- Reaches forward from an arm of a rotary positioner to carry a clamp bracket and meet the chamber's front stop.
- Datum: beside the turning axis, on the rail's face toward the arm, at its lower edge; y rearward, z up.
- Arm: a flat side 2 mm away, back to y 112; a 2 mm shim fills the gap from y 44 back, z 2 to 22, and takes the screws' pull. M5 threads at y 52 and 97, z 12. Round each, a hollow dowel, 8 mm across and 7 long, bridges the gap and enters 3 mm seats on both sides.
- Bracket on the outer face, z 15: M4 screws at y -134 and -96, entering 7 mm; 3 mm dowels at y -118 and -74.
- A 3 mm end plate, held by one M3, must end at y -152.
- Load: 35 N at the front end, any way, when the unit is lifted by one rail. The clamp's own force stays in the bracket.
- Indoors; 100 a year.

Lifting by the front end is the worst case: 35 N x 201 mm to the front screw is 7 N m. Sideways, with the screw hole and rebate taken out, about 15 mm of height is left there. That gives 7,000 / (15 x 12² / 6) = 19 MPa, little for 6061.

The thickness comes from the joints. From outside, the M5 head is sunk 5.5 mm; from inside, the hollow dowel takes 3. A 12 mm bar leaves 3.5 mm between them, where 10 mm would leave 1.5. It also takes blind M4 threads 8.5 mm deep.

So the rail is flat bar, 30 x 12 mm, sawn to 261 mm and milled only where needed. One pattern serves both places. Four M6 holes continue the row of arm screws at 45 mm pitch. The top has a 6 x 6 mm rebate, and the lower inner edge a 1 mm chamfer.

The part in FreeCAD (millimetres):

```python
"""Rail. The origin lies at the lower edge of the face toward the arm, beside the turning axis."""

import FreeCAD as App
import Part
from FreeCAD import Vector

PITCH = {2.5: 0.45, 3: 0.5, 4: 0.7, 5: 0.8, 6: 1.0}
TAP_DRILL = {2.5: 2.05, 3: 2.5, 4: 3.3, 5: 4.2, 6: 5.0}
CLEARANCE = {2.5: 2.9, 3: 3.4, 4: 4.5, 5: 5.5}
COUNTERBORE = {3: 6, 5: 9}
DOWEL_D = 3
DOWEL_LEAD = 0.3
DOWEL_GRIP = 0.02
EDGE = 0.5
ARM_BACK = 112
DOWEL_DEPTH = 6
RAIL_W, RAIL_H, RAIL_REBATE, RAIL_FRONT = 12, 30, 6, -149
RAIL_HOLE_Z = 12
RAIL_PITCH = 45
RAIL_CHAMFER = 1  # along the lower edge toward the arm
RAIL_ROW = [-128 + RAIL_PITCH * k for k in range(6)]
RAIL_HOLES, RAIL_SCREWS, RAIL_SCREW_SINK = RAIL_ROW[:4], RAIL_ROW[4:], 5.5
SLEEVE_D = 8
SLEEVE_SEAT = 3
END_SCREW_X = -5.5
BRACKET_Y = RAIL_FRONT + 28
BRACKET_SCREW_YS = (-13, 25)
BRACKET_THREAD_L = 8.5
BRACKET_DOWEL_YS = (3, 47)


def drilled(shape, points, direction, d, depth, lead_in=0):
    for point in points:
        shape = shape.cut(Part.makeCylinder(d / 2, depth, point, direction))
        if lead_in:
            shape = shape.cut(Part.makeCone(d / 2 + lead_in, d / 2, lead_in, point, direction))
    return shape


def tapped(shape, points, direction, size, depth):
    shape = drilled(shape, points, direction, size, depth)
    return drilled(shape, points, direction, TAP_DRILL[size], depth + 3 * PITCH[size])


def counterbored(shape, points, direction, size, sink, depth):
    shape = drilled(shape, points, direction, CLEARANCE[size], depth)
    return drilled(shape, points, direction, COUNTERBORE[size], sink)


def on_arm_face(ys, z):
    return [Vector(0, y, z) for y in ys]


def on_outer_face(ys, z):
    return [Vector(-RAIL_W, y, z) for y in ys]


FROM_ARM, FROM_OUTSIDE, FROM_FRONT = Vector(-1, 0, 0), Vector(1, 0, 0), Vector(0, 1, 0)

profile = [
    (-RAIL_W, 0),
    (-RAIL_CHAMFER, 0),
    (0, RAIL_CHAMFER),
    (0, RAIL_H - RAIL_REBATE),
    (-RAIL_REBATE, RAIL_H - RAIL_REBATE),
    (-RAIL_REBATE, RAIL_H),
    (-RAIL_W, RAIL_H),
    (-RAIL_W, 0),
]
outline = Part.makePolygon([Vector(x, RAIL_FRONT, z) for x, z in profile])
rail = Part.Face(outline).extrude(Vector(0, ARM_BACK - RAIL_FRONT, 0))

rail = drilled(rail, on_arm_face(RAIL_HOLES, RAIL_HOLE_Z), FROM_ARM, 6, RAIL_W, EDGE)  # tapped M6
rail = counterbored(rail, on_outer_face(RAIL_SCREWS, RAIL_HOLE_Z), FROM_OUTSIDE, 5, RAIL_SCREW_SINK, RAIL_W)
rail = drilled(rail, on_arm_face(RAIL_SCREWS, RAIL_HOLE_Z), FROM_ARM, SLEEVE_D, SLEEVE_SEAT, DOWEL_LEAD)
bracket_screws = on_outer_face([BRACKET_Y + y for y in BRACKET_SCREW_YS], RAIL_H / 2)
rail = tapped(rail, bracket_screws, FROM_OUTSIDE, 4, BRACKET_THREAD_L)
bracket_dowels = on_outer_face([BRACKET_Y + y for y in BRACKET_DOWEL_YS], RAIL_H / 2)
rail = drilled(rail, bracket_dowels, FROM_OUTSIDE, DOWEL_D - DOWEL_GRIP, DOWEL_DEPTH, DOWEL_LEAD)
rail = tapped(rail, [Vector(END_SCREW_X, RAIL_FRONT, RAIL_H / 2)], FROM_FRONT, 3, 8)

result = rail.removeSplitter()
Part.show(result)
```
